- **Task:** counts the months of a four-year cycle in a perpetual calendar watch. It advances one step a month and turns once in 48 months.
- **Datum:** its own axis.
- **Hub:** a 1.61 mm seat above a shoulder. A cam sits on the same hub, 0.4 above that shoulder.
- **Driver:** a steel finger, reaching 1.8 mm from an axis 9.12 away, pushes one tooth a month.
- **Driven:** a 12-tooth pinion, module 0.3, 9.0 away, which must turn once a year.
- **Holding:** a light sprung jumper rests between two teeth.
- **Duty:** 12 steps a year; negligible torque. The finger also has to move the part's own mass.
- **Required:** 50 a year.

One set of teeth can do all three jobs: take the finger, hold the jumper and drive the year pinion. With one tooth a month there are 48, and against 12 on the pinion they give one pinion turn a year.

At module 0.3 the pitch radius is 7.2; the pinion's 1.8 makes up the 9.0 between axes. The tips reach 7.5. The finger reaches in to 9.12 - 1.8 = 7.32, so it catches a tooth by 0.18 mm. That is little, and the finger's length has to be held.

The wheel is 0.3 mm C260 brass, which leaves 0.1 below the cam. Four windows between radius 1.4 and 6.0, with arms 0.7 wide, remove more than half of the disc's mass, so each step has less to move.

Blank and windows are laser-cut, the bore is drilled undersize and reamed to 1.6 for a press of 0.01 on the hub, and the teeth are hobbed.

The part in FreeCAD (millimetres):

```python
"""Programme wheel."""

from math import acos, cos, degrees, pi, radians, sin, tan

import FreeCAD as App
import Part
from FreeCAD import Vector


def polar(r, angle):
    return Vector(r * cos(radians(angle)), r * sin(radians(angle)), 0)


THIN = 0.3  # strip for wheels, stars, levers and numerals
MODULE, PRESSURE, BACKLASH = 0.3, 20, 0.03
TEETH = 48
HUB_D = 1.9, 1.8, 1.7, 1.6, 1.5, 1.4  # each level has its own seat on a hub, and is pressed home against the step below

pitch_r = MODULE * TEETH / 2
tip_r = pitch_r + MODULE
root_r = pitch_r - 1.25 * MODULE
bore = HUB_D[3]
thick = THIN


def half_angle(r):
    """Half the angle that a tooth takes up at radius r."""
    pressure = radians(PRESSURE)
    roll = acos(pitch_r * cos(pressure) / r)
    return degrees((pi / 2 - BACKLASH / MODULE) / TEETH + tan(pressure) - pressure - tan(roll) + roll)


def gear_teeth():
    mid_r = (root_r + tip_r) / 2
    root, mid, tip = half_angle(root_r), half_angle(mid_r), half_angle(tip_r)
    outline = []
    start = polar(root_r, root - 360 / TEETH)
    for k in range(TEETH):
        angle = k * 360 / TEETH
        a, b = polar(root_r, angle - root), polar(tip_r, angle - tip)
        c, d = polar(tip_r, angle + tip), polar(root_r, angle + root)
        outline += [
            Part.LineSegment(start, a).toShape(),
            Part.Arc(a, polar(mid_r, angle - mid), b).toShape(),
            Part.LineSegment(b, c).toShape(),
            Part.Arc(c, polar(mid_r, angle + mid), d).toShape(),
        ]
        start = d
    return Part.Face(Part.Wire(outline)).extrude(Vector(0, 0, thick))


def crossings(rim, hub, arm):
    """Four windows that leave a rim, a hub and arms."""
    ring = Part.makeCylinder(rim, thick).cut(Part.makeCylinder(hub, thick))
    return (
        ring
        .cut(Part.makeBox(arm, 3 * rim, thick, Vector(-arm / 2, -1.5 * rim, 0)))
        .cut(Part.makeBox(3 * rim, arm, thick, Vector(-1.5 * rim, -arm / 2, 0)))
    )


result = (
    gear_teeth()
    .cut(crossings(pitch_r - 1.2, 1.4, 0.7))
    .cut(Part.makeCylinder(bore / 2, thick))
)
Part.show(result)
```
